In a hand-cranked display engine this part passes the handle's torque from the drive shaft to the first crankpin. Datum: its back face on the crank axis, z towards the crank.

- Drive shaft: 5.8 mm, 4.8 mm over a flat 6 mm long; the flat's shoulder must stop at z = 0.8. The flat looks 8 degrees anticlockwise from the crankpin, seen from the crank side.
- Crankpin: 9.5 mm off the axis, 3.8 mm rod, 2.8 mm over a flat 4.75 mm long that looks towards the axis; shoulder at z = 4.95.
- A loose 8.8 mm spacer turns on that pin from z = 2.95. Its end is bored 6.8 mm wide and 3.8 mm deep.
- A fixed thrust face, 9 mm in radius, lies 0.2 mm behind; the space around it is free to 14 mm.
- Torque 0.05 N m; a knock tilts the shaft with 705 N mm.
- Both shafts are pushed in dry and fixed later, without glue reaching the bearing behind. 20 a year.

The knock asks for a long grip on the shaft. A 9 mm hub therefore rises to z = 7, with a D-shaped socket broached right through it. Printed on its back in PLA, the hub bends across its layers: 705 / 59 = 12 MPa, against some 25. A flared foot, 16 mm wide, ties it to the disc, and is cut away round the spacer. Where it meets the lobe I estimate 27 MPa, to be tested. The hub itself clears the spacer by 0.6 mm.

The disc is 18 mm across, to match the thrust face. A lobe carries the crankpin, and a 6.2 mm boss on it lengthens that socket to 4.95 mm, stops the pin's shoulder and fits inside the spacer.

A 7 mm well in the back, 0.8 mm deep, gives the shaft's shoulder a faced floor. It also keeps glue short of the bearing. The glue enters through a 1 mm port at each socket.

The part in build123d (millimetres):

```python
"""Front disc. It takes the handle's torque, so it is solid and has a long hub that is keyed right through"""

from build123d import *

PITCH = 26
PAIRS = 4
THROW = 9.5
CRANK_ANGLE = -26  # crankpins 2 and 4, from +x toward +z
HANDLE_ANGLE = 146
MAIN_HOLE, MAIN_PLAY = 6, 0.2  # the front bearing, reamed for a turned journal; under a knock the thrust faces meet before it is prised
RUN_HOLE, RUN_PLAY = 4, 0.2  # big ends and spacers, reamed for drawn steel rod
KEY_GAP = 0.02  # a push fit in a broached socket
END_FLOAT = 0.4  # across the front wall, given by the drive shaft's shoulders
LEAD_IN = 0.3
PIN_D, PIN_OVER_FLAT = RUN_HOLE - RUN_PLAY, 2.8
SHAFT_D, SHAFT_OVER_FLAT = MAIN_HOLE - MAIN_PLAY, 4.8
WALL_T = 3
WALL_OVERHANG = 17  # the front wall's outer face, beyond the first bore's axis
RIB_LOW_T = 0.5
PAD_T = 0.3  # the thrust face on the ribs, as wide as the front disc: it also stops the shaft's tilt under a knock
WEB_T = 4.5
COLLAR_D, COLLAR_T = 7.8, 0.7  # round the foot of each boss: the spacer runs against it
BOSS_D = 6.2
BOSS_L = 2
PORT_D, PORT_Z = 1, 1.7  # shavings are blown out through it, and it takes thin cyanoacrylate once the shaft is home
DISC_D, DISC_T, DISC_LOBE_D, DISC_BLEND, DISC_ROUND = 18, 2.2, COLLAR_D, 2, 0.6
HUB_D, HUB_L = 9, 7  # inside the front disc
FLARE_D, FLARE_L, SPACER_ROOM_D = 16, 2.3, 9.8  # the hub's foot: it ties the hub to the lobe, and is cut away for the first spacer
WELL_D, WELL_DEPTH = 7, 0.8  # in the front disc's back: the drive shaft stops on its floor, and the hub's glue short of the bearing
BORE_Y = [(k - (PAIRS - 1) / 2) * PITCH for k in range(PAIRS)]
WALL_OUTER = BORE_Y[-1] + WALL_OVERHANG
WALL_INNER = WALL_OUTER - WALL_T
RIB_FACE = WALL_INNER - RIB_LOW_T
FRONT_DISC_BACK = RIB_FACE - PAD_T - END_FLOAT / 2
REAR_DISC_BACK = FRONT_DISC_BACK + RIB_LOW_T
WEB_GAP = PITCH - WEB_T
COLLAR_GAP = WEB_GAP - 2 * COLLAR_T
FRONT_LOBE_T, REAR_LOBE_T = (back - BORE_Y[-1] - COLLAR_GAP / 2 for back in (FRONT_DISC_BACK, REAR_DISC_BACK))
HUB_SOCKET = HUB_L - WELL_DEPTH
HUB_KEY_ANGLE = CRANK_ANGLE + 180 - HANDLE_ANGLE  # the drive shaft's flat looks along the handle
PIN_KEY, SHAFT_KEY = (PIN_D, PIN_OVER_FLAT), (SHAFT_D, SHAFT_OVER_FLAT)
ON_BED = (Align.CENTER, Align.CENTER, Align.MIN)


def key_section(key, gap):
    """The socket for a flatted end of a crankpin or of the drive shaft, with its flat toward +X."""
    diameter, over_flat = key
    with BuildSketch() as section:
        Circle((diameter + gap) / 2)
        with Locations((over_flat - diameter / 2 + gap / 2, 0)):
            Rectangle(diameter, 2 * diameter, align=(Align.MIN, Align.CENTER), mode=Mode.SUBTRACT)
    return section.sketch


def key_socket(key, depth):
    """What a keyed socket takes away, from its mouth at Z = 0 up to that depth, with a lead-in."""
    with BuildPart() as socket:
        extrude(key_section(key, KEY_GAP), amount=depth)
        with BuildSketch():
            add(key_section(key, KEY_GAP + 2 * LEAD_IN))
        with BuildSketch(Plane.XY.offset(LEAD_IN)):
            add(key_section(key, KEY_GAP))
        loft(ruled=True)
    return socket.part


def rims(part, diameter):
    """A part's circular edges of that diameter, from the lowest up."""
    return part.edges().filter_by(GeomType.CIRCLE).filter_by(lambda e: abs(2 * e.radius - diameter) < 1e-6).sort_by(Axis.Z)


def inside_corners(sketch, near, far):
    """The corners of an outline that lie between two distances from the Y axis."""
    return [v for v in sketch.vertices() if near < abs(v.X) < far and abs(v.Y) > 1e-3]


def disc_blank(lobe_t):
    """The web at an end of the crank, with a through socket for its crankpin. Its back, at Z = 0, faces the end wall."""
    boss_face = lobe_t + BOSS_L
    socket = key_socket(PIN_KEY, boss_face)
    with BuildPart() as disc:
        with BuildSketch() as outline:
            Circle(DISC_D / 2)
            with Locations((THROW, 0)):
                Circle(DISC_LOBE_D / 2)
            fillet(inside_corners(outline, 0, THROW), DISC_BLEND)
        extrude(amount=DISC_T)
        fillet(disc.edges().group_by(Axis.Z)[-1], DISC_ROUND)
        chamfer(disc.edges().group_by(Axis.Z)[0], LEAD_IN)
        with BuildSketch(Plane.XY.offset(LEAD_IN)):
            with Locations((THROW, 0)):
                Circle(DISC_LOBE_D / 2)
        extrude(amount=lobe_t - LEAD_IN)
        with Locations((THROW, 0, lobe_t)):
            Cylinder(BOSS_D / 2, BOSS_L, align=ON_BED)
        chamfer(rims(disc, BOSS_D)[-1], LEAD_IN)
        with Locations(Pos(THROW, 0, boss_face) * Rot(0, 180, 0)):
            add(socket, mode=Mode.SUBTRACT)
        with Locations((THROW, 0, PORT_Z)):
            Cylinder(PORT_D / 2, DISC_LOBE_D, rotation=(0, 90, 0), align=ON_BED, mode=Mode.SUBTRACT)
    return disc.part


blank, socket = disc_blank(FRONT_LOBE_T), key_socket(SHAFT_KEY, HUB_SOCKET)
with BuildPart() as disc:
    with Locations((0, 0, DISC_T)):
        Cone(FLARE_D / 2, HUB_D / 2, FLARE_L, align=ON_BED)
        Cylinder(HUB_D / 2, HUB_L - DISC_T, align=ON_BED)
    with Locations((THROW, 0, FRONT_LOBE_T)):
        Cylinder(SPACER_ROOM_D / 2, HUB_L, align=ON_BED, mode=Mode.SUBTRACT)
    add(blank)
    Cylinder(WELL_D / 2, WELL_DEPTH, align=ON_BED, mode=Mode.SUBTRACT)
    with Locations(Pos(0, 0, WELL_DEPTH) * Rot(0, 0, HUB_KEY_ANGLE)):
        add(socket, mode=Mode.SUBTRACT)
    with Locations((0, 0, HUB_L - PORT_Z)):
        Cylinder(PORT_D / 2, HUB_D, rotation=(-90, 0, 0), align=ON_BED, mode=Mode.SUBTRACT)

result = disc.part
```
